- A dark trim panel on the white deck of a pool robot, ahead of its raised turret. It is there for looks and must lie flush.
- Datum: robot's centre, nose at -y, z above the floor.
- The deck's side line is level at z = 110 behind y = -62. Ahead of that it falls straight to z = 102 at y = -124, then more steeply toward z = 77 at y = -190. The corner at y = -62 is rounded to a 400 mm radius and the one at y = -124 to 280 mm. The shell under it is 3 mm thick and can be recessed.
- The turret is a rounded oblong whose wall leans in as it rises. At z = 100 it is foremost at y = -89.2 and ±90 mm wide at y = 15; its lower edge, at the deck, lies 0.6 mm further in at the front and 0.4 mm at the sides. A foot stands 2.4 mm out from it, 0.1 mm above the deck, and is screwed down after the panel is on.
- The deck's front edge is at about y = -158.
- Strong sun, chlorine, no load but a hand.
- It must not rattle or be picked off.
- 300,000 a year.

Paint would wear and peel at the poolside, so the dark area is a separate moulding in ASA, which keeps its colour in the sun.

The panel is a crescent that follows the turret from y = 4 round to a front edge at y = -117.5. It is 1.4 mm thick and bent to the deck's curve. Sunk into the shell, it lies flush and still leaves 1.6 mm of shell below it.

Its inner edge runs 1.2 mm in under the turret's wall at the front and 1.4 mm at the sides. With the 2.4 mm foot, 3.6 to 3.8 mm of the panel is covered, so nobody can lift that edge. The front needs its own hold: two 2.9 mm pegs at x = ±40, y = -101 pass through the shell, and heat forms them into heads 5 mm across and 1.2 mm high. That needs no screws or glue. Solid pegs would show on top: each would be twice as thick as the panel, so a sink mark would form in the dark face above it. Each peg is therefore cored 1.5 mm wide from its tip to the panel's underside, which leaves it a wall of 0.7 mm, half the panel's. The cored pegs are moulded straight and stand about 4.5 mm out below the shell, enough to fill their heads; a pin on the staking tool keeps the core open through the head. The panel can't be taken off again whole, which is acceptable for trim.

CAD program (FreeCAD, mm):

```python
"""Deck panel, drawn as staked: its pegs are moulded straight, without their heads. The turret's foot holds its inner edge; two pegs are heat-staked under the shell."""

import math
import FreeCAD as App
import Part
from FreeCAD import Vector

RING_POINTS = 64
DECK_Z, COLLAR_Z = 110, 142
DECK = [(-190, 77, 0), (-124, 102, 280), (-62, DECK_Z, 400), (26, DECK_Z, 24), (42, COLLAR_Z, 15), (78, COLLAR_Z, 40), (190, 100, 0)]
SHELL_WALL = 3
PANEL = (-117.5, 100, 93.5, 2.9, 2.6, -30)
PANEL_T, PANEL_END = 1.4, 4
PANEL_PEGS, STAKE_D, STAKE_H = [(x, -101) for x in (-40, 40)], 5, 1.2
PEG_CORE_D = 1.5  # it leaves a peg's wall half as thick as the panel, so that no sink mark shows on top
TURRET_LOW = (-89.2, 162, 90, 2.9, 3.4, 15)
STUD_D = 3


def ring(plan, z, inset=0.0):
    """Points round a plan, from its rear. A plan is an outline from above: its ends, its half width at y = mid, how square its front and rear are (2: an ellipse), and mid."""
    front, rear, half, full_front, full_rear, mid = plan
    points = []
    for k in range(RING_POINTS):
        u, v = -math.sin(2 * math.pi * k / RING_POINTS), math.cos(2 * math.pi * k / RING_POINTS)
        full, reach = (full_rear, rear - mid) if v > 0 else (full_front, mid - front)
        size = (abs(u) ** full + abs(v) ** full) ** (-1 / full)
        points.append(Vector((half - inset) * size * u, mid + (reach - inset) * size * v, z))
    return points


def loop(points):
    """A smooth closed curve through a ring's points, in eight lengths."""
    span = RING_POINTS // 8
    first = span // 2
    curve = Part.BSplineCurve()
    curve.interpolate(Points=points[first:] + points[:first + 1], Parameters=[float(k) for k in range(RING_POINTS + 1)])
    edges = []
    for k in range(0, RING_POINTS, span):
        length = curve.copy()
        length.segment(float(k), float(k + span))
        edges.append(length.toShape())
    return Part.Wire(edges)


def upright(plan, low, high, inset=0.0):
    """A plan drawn up from low to high."""
    return Part.Face(loop(ring(plan, low, inset))).extrude(Vector(0, 0, high - low))


def across(corners, grow=0.0):
    """A side outline of (y, z, radius), anticlockwise, grown all round by so much and drawn out across the robot."""
    marks = []
    for before, (y, z, radius), after in zip([corners[-1], *corners], corners, [*corners[1:], corners[0]]):
        a = Vector(0, y - before[0], z - before[1]).normalize()
        b = Vector(0, after[0] - y, after[1] - z).normalize()
        turn = math.atan2(a.cross(b).x, a.dot(b))
        out, side = Vector(0, a.z + b.z, -a.y - b.y).normalize(), math.copysign(1, turn)
        tip = Vector(-200, y, z) + out * (grow / math.cos(turn / 2))
        radius = radius and max(radius + side * grow, 0.3)
        lead = radius * abs(math.tan(turn / 2))
        marks.append((tip - a * lead, tip - out * (side * radius * (1 / math.cos(turn / 2) - 1)), tip + b * lead, radius))
    edges = []
    for (start, middle, end, radius), following in zip(marks, [*marks[1:], marks[0]]):
        if radius:
            edges.append(Part.Arc(start, middle, end).toShape())
        edges.append(Part.LineSegment(end, following[0]).toShape())
    return Part.Face(Part.Wire(edges)).extrude(Vector(400, 0, 0))


def rod(d, low, high, x, y):
    return Part.makeCylinder(d / 2, high - low, Vector(x, y, low))


def under_deck(grow=0.0):
    return across([(DECK[0][0], 0, 0), (DECK[-1][0], 0, 0), *DECK[::-1]], grow)


def panel_area():
    """The crescent ahead of the turret."""
    crescent = upright(PANEL, 90, 120).cut(upright(TURRET_LOW, 89, 121, 1.8))
    return crescent.common(Part.makeBox(240, 200, 50, Vector(-120, PANEL_END - 200, 80)))


def plain_panel():
    return panel_area().common(under_deck()).cut(under_deck(-PANEL_T))


heads = (under_deck(-SHELL_WALL), under_deck(-SHELL_WALL - STAKE_H))
pegs = (under_deck(-PANEL_T / 2), under_deck(-SHELL_WALL - STAKE_H / 2))
panel = plain_panel()
for x, y in PANEL_PEGS:
    for (top, bottom), d in ((pegs, STUD_D - 0.1), (heads, STAKE_D)):
        panel = panel.fuse(rod(d, 90, DECK_Z, x, y).common(top).cut(bottom))
for x, y in PANEL_PEGS:
    panel = panel.cut(rod(PEG_CORE_D, 90, DECK_Z, x, y).common(under_deck(-PANEL_T)))

result = panel
Part.show(result)
```
